On each side of an equipment arch, two upright steel tubes need tying together, and crews want somewhere to hook a lashing.

- Uprights: 22 mm diameter, 94 mm between centres, practically parallel at this height.
- The member is welded between them.
- A steel lug, 4.76 mm thick with a 26 mm foot, is welded under its middle and carries a shackle.
- Lashing load: 1 kN at the lug, mainly downward.
- Outdoors, painted with the arch.
- 160 pieces a year.

The clear gap between the uprights is 94 − 22 = 72 mm, so this is a 72 mm length of S235 tube, sawn square. Tube of 18 mm diameter and 2 mm wall is narrower than the 22 mm uprights, which leaves room for a weld round each end.

Taken as simply supported, 1 kN at mid-span gives 1,000 × 72 / 4 = 18 Nm. The section modulus is 363 mm³, so the stress is 50 MPa, low for this steel.

The ends aren't coped. A square end touches the round upright along its middle and stands off by up to 4.7 mm at its sides, which the weld must fill. That saves a notching operation on a very short piece, at the price of a heavier weld.

The model, in FreeCAD:

```python
"""Crossbar."""

import FreeCAD as App
import Part
from FreeCAD import Vector

TUBE_D = 22
TUBE_WALL = 2
HOOP_X = 47
CROSSBAR_L = 2 * HOOP_X - TUBE_D
length = CROSSBAR_L
w = 18
wall = TUBE_WALL

bar = Part.makeCylinder(w / 2, length)
bar = bar.cut(Part.makeCylinder(w / 2 - wall, length))

result = bar
Part.show(result)
```
